Two 5 mm signal leads leave the side of a servo motor and must turn at once to run forward along its body, through an outlet that keeps water out to IP67. Each outlet stands on a flat seat over the hole for the cores, held by two screws 16.4 mm apart across the lead, M2 in one seat and 2.2 mm thread-forming in the other, and seals with an O-ring of 7 mm bore and 1 mm cord. A gland nut, 12.4 mm outside with an M10 x 0.75 thread 7 mm deep, squeezes a bush on the lead and must clear the body, which rises 0.6 mm above one seat further forward; behind the hole's centre one seat has only 5.7 mm of flat, nothing may stand more than 25 mm off the seat, and 40,000 outlets are used a year.

A hollow elbow with a foot and a spigot is a moulding, in flame-retardant PBT-GF30. The gland's thread is cut afterwards.

The lead's axis lies 8.3 mm above the seat, so the nut clears the seat by 2.1 mm and the raised body by 1.5 mm. The elbow is 14.4 mm high. Inside, a 6 mm chamber lets the cores turn and meets the spigot's 6.5 mm bore.

The foot is 22 mm wide for the screws but only 10.6 mm long, so it reaches 5.3 mm behind the centre and fits the shorter seat. It is 2.5 mm thick. Its 2.4 mm holes pass either kind of screw. The O-ring lies in a recess 0.8 mm deep, which squeezes it by a fifth; beside it the foot's rim is only about 0.5 mm thick, the weakest spot of the part.

The spigot has 5 mm of thread behind its tip, then a relief of 8.9 mm where the thread runs out, with nearly 1.3 mm of wall, as the bore narrows to about 6.35 mm there.

CAD program (OpenSCAD, mm):

```openscad
// Signal outlet.

$fn = 96;
eps = 0.01;

CLEARANCE_2 = 2.4;
CAP_WALL = 2;
OUTLET_FOOT_T = 2.5;

// Signal outlet
length = 10;
width = 11.4;
rear_r = 3.5;
top_r = 1.8;
foot = [10.6, 22];
foot_r = 2.8;
height = 14.4;
axis = 8.3;
neck = 0.5;
screws = 16.4;
chamber = 6;
ring = 7;
draft = 0.6;

OUTLET_CORD = 1;
OUTLET_GROOVE_DEPTH = 0.8;
GLAND_THREAD = 10;
GLAND_LENGTH = 6.5;
GLAND_BORE = 6.5;
relief_d = 8.9;
relief = 1.5;

root = length / 2 + neck;
tip = root + GLAND_LENGTH;

// Stands its children on y = 0, with their z along +y
module on_foot() {
    rotate([-90, 0, 0]) children();
}

// A drafted corner post of radius r at its foot, rounded at the top
module corner(r) {
    inset = (top_r + (height - top_r) * sin(draft)) / cos(draft);
    steps = 24;
    rotate_extrude()
        polygon([
            [0, 0],
            [r, 0],
            for (i = [0 : steps])
                let (t = draft + (90 - draft) * i / steps)
                    [r - inset + top_r * cos(t), height - top_r + top_r * sin(t)],
            [0, height]
        ]);
}

module body() {
    front_r = top_r + 0.4;
    hull()
        for (side = [-1, 1]) {
            translate([side * (width / 2 - rear_r), length / 2 - rear_r, 0])
                corner(rear_r);
            translate([side * (width / 2 - front_r), front_r - length / 2, 0])
                corner(front_r);
        }
}

module foot_plate() {
    difference() {
        linear_extrude(OUTLET_FOOT_T)
            offset(r = foot_r)
                square([foot[1] - 2 * foot_r, foot[0] - 2 * foot_r], center = true);
        for (x = [-screws / 2, screws / 2])
            translate([x, 0, -eps])
                cylinder(d = CLEARANCE_2, h = OUTLET_FOOT_T + 2 * eps);
    }
}

// The chamber in which the cores turn, and the O-ring's groove round it.
module outlet_room() {
    depth = height - CAP_WALL;
    cylinder(r1 = chamber / 2, r2 = chamber / 2 - depth * tan(draft), h = depth);
    translate([0, 0, -eps])
        cylinder(r = ring / 2 + 1.25 * OUTLET_CORD, h = OUTLET_GROOVE_DEPTH + eps);
}

// An elbow that stands on y = 0, with its spigot along +z.
module outlet_moulding() {
    spigot = GLAND_THREAD / 2 + 0.15;
    difference() {
        union() {
            on_foot() {
                body();
                foot_plate();
            }
            translate([0, axis, 0])
                cylinder(r1 = spigot + 0.15, r2 = spigot, h = tip);
        }
        translate([0, axis, 0])
            cylinder(r1 = GLAND_BORE / 2 - 0.15, r2 = GLAND_BORE / 2, h = tip + eps);
        on_foot() outlet_room();
    }
}

// What is cut away round the threaded spigot, from its tip back to the relief.
module thread_waste() {
    r = GLAND_THREAD / 2;
    outside = r + 0.6;
    rotate_extrude()
        polygon([
            [r - 0.5, tip + eps],
            [r - 0.5, tip],
            [r, tip - 0.5],
            [r, root + relief],
            [relief_d / 2, root + relief],
            [relief_d / 2, root],
            [outside, root],
            [outside, tip + eps]
        ]);
}

// The gland's thread is cut on the moulded spigot
difference() {
    outlet_moulding();
    translate([0, axis, 0]) thread_waste();
}
```
